The rear end of a turning thread rolling head must hold three roller shafts, each pushing outward with 15 kN, and enclose the gears that set them, while bars up to 40 mm pass through. From the joint with the roller housing (bore 140 mm with three pockets of 88 round the shafts, six M10 threads on a circle of 188, three M6 on 191 and an 8 mm dowel at radius 90), the shafts' bearing sleeves start 2 mm ahead at radius 48, 120 degrees apart, 30 mm across and 12 long, of which 9 bear, each kept from turning by the head of an M5 screw 23 mm beside its axis; a flange plate with a spigot 173.9 x 3 closes the back at 49 mm, over a ring gear 166 mm across and its lock ring, together 29 thick, and a 19 mm setting gear with an 8 mm pivot at radius 90.5. A sleeve of bore 208 slides outside, ending 29 mm behind the joint at rest and 47 while a bar is rolled, held by an 8 mm sprung ball 7 behind the joint; coolant and scale must drain at whatever angle the head stops, and 400 are built a year.

The part is a thick floor for the shafts with a deep rim round the gears, turned from C45 and then drilled.

- **Floor:** 18 mm thick, with three 30 mm seats. 15 kN on 30 x 9 mm gives 56 N/mm². The bar's hole of 50 leaves 5 mm round a 40 mm bar.
- **Gear room:** 166.1 mm across, so its wall guides the ring gear's tips, with a pocket of 20 for the setting gear. It is 33 mm deep, enough for gear, lock ring and the plate's spigot.
- **Rim:** 21 mm thick, to take the six long M10 screws that run through to the roller housing. Three sunk M6 screws keep the head shut while it is off the machine.
- **Outside:** 207.86 mm, 0.07 a side inside the sliding sleeve. A radial hole of 8.2 holds the ball and its spring.
- **Drains:** six passages of 8 and 9 mm, 15 degrees to each side of every shaft, lead from the roller room to the outside, where the sliding sleeve leaves them open at rest. Three, 120 degrees apart, would leave up to 31 mm of coolant in the roller room with the nearest one 60 degrees from the bottom. The outlets are 42 mm behind the joint, where they meet the 1 mm gap behind the lock ring; at 34 mm, ring gear and lock ring would cover the passages but for 0.05 mm, and up to 46 mm would stand in the gear room at any angle. At most 8 mm stays in either room, but for 16 mm in the setting gear's pocket when that is lowest, and a few millilitres in the narrow gaps round ring gear and lock ring. The lifting thread is at 120 degrees, between two passages; the sliding sleeve's designer is asked to move its partner there from 105 degrees, so that the two stay in line.

CAD program (CadQuery, mm):

```python
"""Rear cover. Carries the roller shafts' rear bearing sleeves and houses the setting gears.

The origin is on the axis in the head's front face, and Z runs to the back: the joint with the roller housing is at Z = 96.
"""

from math import atan2, cos, degrees, hypot, radians, sin
import cadquery as cq

SPIGOT_PLAY = 0.05
FLOAT = 2
BODY_R = 104
BAR_BORE = 50
COVER_Z = 94
GEAR_Z = 112
PLATE_Z = 145
DETENT_Z = 103
DETENT_FLOOR = 72
HEAD_CIRCLE = 188
COVER_CIRCLE = 180
DOWEL_ANGLE = 195
CHAMBER_R, REGISTER, PLATE_SPIGOT_R = 70, 2, 87
SHAFT_R = 48
SEAT_D = 30
NOTCH_R = 23
NOTCH_DEPTH = 10
HEAD_DRAIN_D, HEAD_DRAIN_R, HEAD_DRAIN_Z, HEAD_DRAIN_ANGLES = 8, 85, 138, (15, 105, 135, 225, 255, 345)
CASE_SCREW_CIRCLE = 191
LIFT_ANGLE = 120  # between two drains
LIFT_Z = 133
LIFT_DEPTH = 18
ADJUSTER_PIVOT = 8
ADJUSTER_ROOM = 20
PLATE_SPIGOT = 3
GEAR_ROOM_R = 83
DOWEL_D = 8
DOWEL_DEPTH = 14
DETENT_D = 8
FINE_TEETH = 164
ADJUSTER_TEETH = 17
ADJUSTER_R = (FINE_TEETH + ADJUSTER_TEETH) / 2
CLEAR = {4: 4.5, 5: 5.5, 6: 6.6, 8: 9, 10: 11, 12: 13.5}
CAP_HEAD = {4: 7, 5: 8.5, 6: 10, 8: 13, 10: 16, 12: 18}
BODY_PLAY = 0.07
REGISTER_PLAY = 0.02
DOWEL_SLIP = 0.03
CENTRE = [(0, 0)]


def polar(r, angle):
    return (r * cos(radians(angle)), r * sin(radians(angle)))


def bolt_circle(d, count, start=0):
    return [polar(d / 2, start + 360 * k / count) for k in range(count)]


def radial(r, angle, z):
    """A place on a cylinder about z, looking outward."""
    return cq.Plane(origin=(*polar(r, angle), z), xDir=(*polar(1, angle + 90), 0), normal=(*polar(1, angle), 0))


def disc(d, zs, spots=CENTRE, plane="XY"):
    return cq.Workplane(plane).workplane(offset=min(zs)).pushPoints(spots).circle(d / 2).extrude(abs(zs[1] - zs[0]))


SHAFT_ANGLES = (0, 120, 240)
SHAFT_SPOTS = [polar(SHAFT_R, a) for a in SHAFT_ANGLES]
NOTCH_ANGLE = degrees(atan2(NOTCH_R, SHAFT_R))
NOTCH_SPOTS = [polar(hypot(SHAFT_R, NOTCH_R), a + s * NOTCH_ANGLE) for s in (1, -1) for a in SHAFT_ANGLES]  # M5 threads for the screws that keep the bearing sleeves from turning, one set for each hand of thread
HEAD_SCREWS = bolt_circle(HEAD_CIRCLE, 6, 30)
HEAD_DOWEL = [polar(COVER_CIRCLE / 2, DOWEL_ANGLE)]
CASE_SCREWS = bolt_circle(CASE_SCREW_CIRCLE, 3, 45)  # keep the head closed while it is off the spindle
HEAD_DRAINS, DRAIN_MOUTHS = [polar(HEAD_DRAIN_R, a) for a in HEAD_DRAIN_ANGLES], [radial(BODY_R, a, HEAD_DRAIN_Z) for a in HEAD_DRAIN_ANGLES]
REAR_LIFT = radial(BODY_R, LIFT_ANGLE, LIFT_Z)
ADJUSTER_SPOT = [(ADJUSTER_R, 0)]

r, spigot, joint = BODY_R - BODY_PLAY, CHAMBER_R - REGISTER_PLAY, COVER_Z + REGISTER
room, recess = GEAR_ROOM_R + SPIGOT_PLAY, PLATE_Z - PLATE_SPIGOT - FLOAT
bar = BAR_BORE / 2

body = (
    cq.Workplane("XZ")
    .polyline([
        (bar, COVER_Z + 1), (bar + 1, COVER_Z),
        (spigot - 0.4, COVER_Z), (spigot, COVER_Z + 0.4),
        (spigot, joint),
        (r - 0.3, joint), (r, joint + 0.3),
        (r, PLATE_Z - 0.5), (r - 0.5, PLATE_Z),
        (PLATE_SPIGOT_R + 0.5, PLATE_Z), (PLATE_SPIGOT_R, PLATE_Z - 0.5),
        (PLATE_SPIGOT_R, recess),
        (room + 0.5, recess), (room, recess - 0.5),
        (room, GEAR_Z),
        (bar + 0.5, GEAR_Z), (bar, GEAR_Z - 0.5),
    ])
    .close()
    .revolve(360, (0, 0, 0), (0, 1, 0))
)

body = (
    body
    .cut(disc(SEAT_D, (COVER_Z, GEAR_Z), SHAFT_SPOTS))
    .cut(disc(5, (COVER_Z, COVER_Z + NOTCH_DEPTH), NOTCH_SPOTS))
    .cut(disc(CLEAR[10], (COVER_Z, PLATE_Z), HEAD_SCREWS))
    .cut(disc(ADJUSTER_ROOM, (GEAR_Z, PLATE_Z), ADJUSTER_SPOT))
    .cut(disc(ADJUSTER_PIVOT, (GEAR_Z - ADJUSTER_PIVOT - FLOAT, GEAR_Z), ADJUSTER_SPOT))
    .cut(disc(DETENT_D + 0.2, (-BODY_R, -DETENT_FLOOR), [(0, DETENT_Z)], "YZ"))
    .cut(disc(DOWEL_D + DOWEL_SLIP, (joint, joint + DOWEL_DEPTH), HEAD_DOWEL))
    .cut(disc(CLEAR[6], (joint, PLATE_Z), CASE_SCREWS))
    .cut(disc(CAP_HEAD[6] + 1, (PLATE_Z - 7, PLATE_Z), CASE_SCREWS))
    .cut(disc(8, (-LIFT_DEPTH, 0), plane=REAR_LIFT))
)

# drains from the roller pockets; their outlets also meet the gap behind the lock ring, and so empty the gear room
body = body.cut(disc(HEAD_DRAIN_D, (joint, HEAD_DRAIN_Z), HEAD_DRAINS))
for mouth in DRAIN_MOUTHS:
    body = body.cut(disc(HEAD_DRAIN_D + 1, (GEAR_ROOM_R - BODY_R - 1, 0), plane=mouth))

result = body
```
